- Carries 5 kg in a vacuum stage; 150 a year.
- Datum: screw axis, mid-length; x, y, z up.
- Load face z 9.5: M4 at (±20, ±45), (±20, ±21.5), (±34.5, ±21.5); 3 mm dowels at (11.5, 21), (−11.5, −21).
- Wheel studs, 5 mm: (±34, ±38.5); 13 mm seats at z −5, tips at z 7.
- Nut housing: x −38 to 24, 36 wide, z −8 to 3, ridge 14.4 wide to z 6.7. M4 at (±18.5, ±14); 0.3 sideways adjustment.
- Nut flange: 32 × 15, x −44 to −38.
- Screw: 8 mm.
- Housing's clamp screw: (0, 18, −2), 9 mm washer, keyed from +y.
- Stop button: M4 at (44, 15, −3), 480 N.
- Cams: M2 at x ±7, ±13, y 47.5, z −5.
- Rail top: z −11.

The housing reaches z 6.7 and the load face lies at 9.5, so the table has to wrap round the nut. It is milled from 6061-T6 plate, 88 × 102 mm, with stepped pockets cut from below. They leave 0.3 mm on each side of the housing and 2.5 mm of roof over its ridge.

The stud tips must stay under the load. The four corners are therefore cut down to ears 5 mm thick, and the face above becomes a cross that still holds all twelve M4. The stud holes are 5.02 mm, a close slip fit.

The housing's screws pass through 4.8 mm holes, so the nut can find the screw before they are tightened. A channel under the back edge admits the clamp screw and its key. The stop's thread runs through the 12 mm end wall into the pocket, so it vents itself. Two more pockets under the sides save mass.

CAD program (build123d, mm):

```python
"""Table."""

from build123d import *

PITCH = {2: 0.4, 3: 0.5, 4: 0.7, 5: 0.8}  # ISO metric coarse
TAP_DRILL = {2: 1.6, 3: 2.5, 4: 3.3}
EDGE = 0.4  # chamfer of outside edges
LEAD_IN = 0.3  # chamfer of bores, spigots and shaft ends
RUN_OUT = 3.5  # pitches that a blind hole is drilled past its thread
M4_CBORE_D = 8
M4_CBORE_H = 4.3
DOWEL_D = 3
SHAFT_SLIP_D = 5.02
BODY_W = 56
CORNER_R = 3.5  # inside corners of pockets
TABLE_L, TABLE_W, TABLE_TOP, EAR_TOP, TABLE_UNDER, BELLY = 88, 102, 9.5, 0, -5, -8.5
NOTCH_X, NOTCH_Y, NOTCH_R = 25, 32, 6
TABLE_HOLES = [(s * x, t * y) for x, y in ((20, 45), (20, 21.5), (34.5, 21.5)) for s in (-1, 1) for t in (-1, 1)]  # M4, for the load
TABLE_TAP_H = 8
TABLE_DOWELS = [(s * 11.5, s * 21) for s in (-1, 1)]
HOUSING_SCREWS = [(s * 18.5, t * 14) for s in (-1, 1) for t in (-1, 1)]
HOUSING_CLEAR_D = 4.8  # oversize, to line the nut up with the screw
GAP = 0.3  # round the nut and its housing
TABLE_POCKET_X, SCREW_HOLE_D = (-42, 32), 10
WING_POCKET_X, WING_POCKET_Y, WING_POCKET_ROOF = 22, (30, 40), 5  # lightening pockets under both sides
CLAMP_WAY_W, KEY_WAY_W, KEY_WAY_ROOF = 12, 8, 1  # channels under the back, for the housing's clamp screw and its key
TABLE_STOP_Y, TABLE_STOP_Z = 15, -3
FLANGE_W = 32
FLANGE_H = 15
FLANGE_T = 6
HOUSING_X = (FLANGE_T - TABLE_L / 2, 24)
HOUSING_W = 36
HOUSING_SEAT = 3
RIDGE_W = 14.4
RIDGE_TOP = 6.7
WHEEL_X = 34
WHEEL_Y = 38.5
CAM_X = 10
CAM_SCREW_X = 3
CAM_SCREW_Y = 47.5
CAM_TAP_H = 5
DOWN = (Align.CENTER, Align.CENTER, Align.MAX)


def under(x, y, z):
    """A place on a face that looks down."""
    return Location((x, y, z), (180, 0, 0))


def span(xs, ys, radius=0):
    """A rectangle between two x and two y."""
    with BuildSketch() as sketch:
        with Locations((sum(xs) / 2, sum(ys) / 2)):
            Rectangle(abs(xs[1] - xs[0]), abs(ys[1] - ys[0]))
        if radius:
            fillet(sketch.vertices(), radius)
    return sketch.sketch


def tapped(d, depth, drilled=None):
    """The room of a tapped hole under z = 0: the thread, then the tap drill's run-out."""
    with BuildPart() as hole:
        Cylinder(d / 2, depth, align=DOWN)
        Cylinder(TAP_DRILL[d] / 2, drilled or depth + RUN_OUT * PITCH[d], align=DOWN)
    return hole.part


def bore(d, depth):
    """The room of a bore under z = 0, with its lead-in."""
    with BuildPart() as hole:
        Cylinder(d / 2, depth, align=DOWN)
        Cone(d / 2, d / 2 + LEAD_IN, LEAD_IN, align=DOWN)
    return hole.part


WHEEL_HOLES = [(s * WHEEL_X, t * WHEEL_Y) for t in (-1, 1) for s in (-1, 1)]
CAM_SLOTS = [(s * CAM_SCREW_X, CAM_SCREW_Y) for s in (-1, 1)]
CAM_SCREWS = [(s * CAM_X + x, y) for s in (-1, 1) for x, y in CAM_SLOTS]


def table_outline():
    with BuildSketch() as sketch:
        Rectangle(TABLE_L, TABLE_W)
        chamfer(sketch.vertices(), EDGE)
    return sketch.sketch


def table_top():
    """The cross that the four notches leave."""
    with BuildSketch() as sketch:
        Rectangle(TABLE_L, 2 * NOTCH_Y)
        Rectangle(2 * NOTCH_X, TABLE_W)
        corners = sketch.vertices().sort_by_distance((0, 0))
        chamfer(corners[4:], EDGE)
        fillet(sketch.vertices().sort_by_distance((0, 0))[:4], NOTCH_R)
    return sketch.sketch


def table_pockets():
    """Rooms under the table as (x from and to, y from and to, roof): housing, its ridge, the nut's flange, the two sides, the ways of clamp screw and key."""
    flange_x = (-TABLE_L / 2 - 2 * CORNER_R, HOUSING_X[0] + CORNER_R)
    middle = [(TABLE_POCKET_X, HOUSING_W, HOUSING_SEAT), (TABLE_POCKET_X, RIDGE_W, RIDGE_TOP + GAP), (flange_x, FLANGE_W, FLANGE_H / 2 + GAP)]
    sides = [((-WING_POCKET_X, WING_POCKET_X), sorted(s * y for y in WING_POCKET_Y), WING_POCKET_ROOF) for s in (-1, 1)]
    ways = [((-w / 2, w / 2), (y0 - 2 * CORNER_R, y1 + 2 * CORNER_R), roof)
            for w, y0, y1, roof in ((CLAMP_WAY_W, HOUSING_W / 2, WING_POCKET_Y[0], HOUSING_SEAT), (KEY_WAY_W, WING_POCKET_Y[1], TABLE_W / 2, KEY_WAY_ROOF))]
    return [(xs, (-w / 2 - GAP, w / 2 + GAP), roof) for xs, w, roof in middle] + sides + ways


with BuildPart() as table:
    with BuildSketch(Plane.XY.offset(TABLE_UNDER)):
        add(table_outline())
    extrude(amount=EAR_TOP - TABLE_UNDER)
    with BuildSketch(Plane.XY.offset(EAR_TOP)):
        add(table_top())
    extrude(amount=TABLE_TOP - EAR_TOP)
    chamfer(table.edges().group_by(Axis.Z)[-1], EDGE)
    with Locations((0, 0, TABLE_UNDER)):
        Box(TABLE_L, BODY_W, TABLE_UNDER - BELLY, align=DOWN)
    for xs, ys, roof in table_pockets():
        with BuildSketch(Plane.XY.offset(BELLY)):
            add(span(xs, ys, CORNER_R))
        extrude(amount=roof - BELLY, mode=Mode.SUBTRACT)
    with Locations((0, 0, TABLE_TOP)):
        with Locations(*HOUSING_SCREWS):
            CounterBoreHole(HOUSING_CLEAR_D / 2, M4_CBORE_D / 2, M4_CBORE_H)
        with Locations(*TABLE_HOLES):
            add(tapped(4, TABLE_TAP_H, TABLE_TOP - BELLY), mode=Mode.SUBTRACT)
        with Locations(*TABLE_DOWELS):
            add(bore(DOWEL_D, TABLE_TOP - BELLY), mode=Mode.SUBTRACT)
    with Locations(*[under(x, y, TABLE_UNDER) for x, y in WHEEL_HOLES]):
        add(bore(SHAFT_SLIP_D, EAR_TOP - TABLE_UNDER), mode=Mode.SUBTRACT)
    with Locations(*[under(x, y, TABLE_UNDER) for x, y in CAM_SCREWS]):
        add(tapped(2, CAM_TAP_H), mode=Mode.SUBTRACT)
    with BuildSketch(Plane.YZ.offset(TABLE_L / 2)):
        Circle(SCREW_HOLE_D / 2)
        with Locations((TABLE_STOP_Y, TABLE_STOP_Z)):
            Circle(4 / 2)
    extrude(amount=TABLE_POCKET_X[1] - CORNER_R - TABLE_L / 2, mode=Mode.SUBTRACT)

result = table.part
```
